- Carries an inclination sensor under a tilting load deck.
- Sensor: 110 g; flange 38 x 100 mm and 3 mm thick, with two M4 clearance holes 88 mm apart.
- The sensor must lie parallel to the deck and be replaceable from below.
- Deck: aluminium plate, 4.76 mm thick. Its upper side is the load face and must stay free of holes and screw ends.
- Vibration from stair climbing, and rain from below.
- One per machine, 300 a year.

The deck can't be drilled, so the threads need metal of their own. A strip of 6061-T6 flat bar, 38.1 x 7.9 mm, is sawn to 106 mm and welded under the plate.

Its thickness follows from the screw. An M4 x 10 passes the 3 mm flange and holds in 7 mm of thread, which suits aluminium, and its end stays 0.9 mm short of the deck. The two holes are tapped right through in a jig, 88 mm apart; the deck closes them.

The bar's rolled face is flat enough to seat the sensor without machining, and any small angle left by welding is a fixed offset that calibration removes. The width matches the flange, and 9 mm of metal remains beyond each hole's centre.

The model, in OpenSCAD:

```openscad
// Level pad.

$fn = 96;

SIDES = [1, -1];  // toward the strip's two ends, along y
LEVEL_SCREWS = 88;
LEVEL_PAD_W = 38.1;
LEVEL_PAD_T = 7.938;
eps = 0.01;

// A flat piece on z = 0 with holes of diameter d at places.
module plate(w, h, t, d, places) {
    difference() {
        translate([-w / 2, -h / 2, 0])
            cube([w, h, t]);
        for (p = places)
            translate([p[0], p[1], -eps])
                cylinder(d = d, h = t + 2 * eps);
    }
}

plate(LEVEL_PAD_W, LEVEL_SCREWS + 18, LEVEL_PAD_T, 4, [for (k = SIDES) [0, k * LEVEL_SCREWS / 2]]);
```
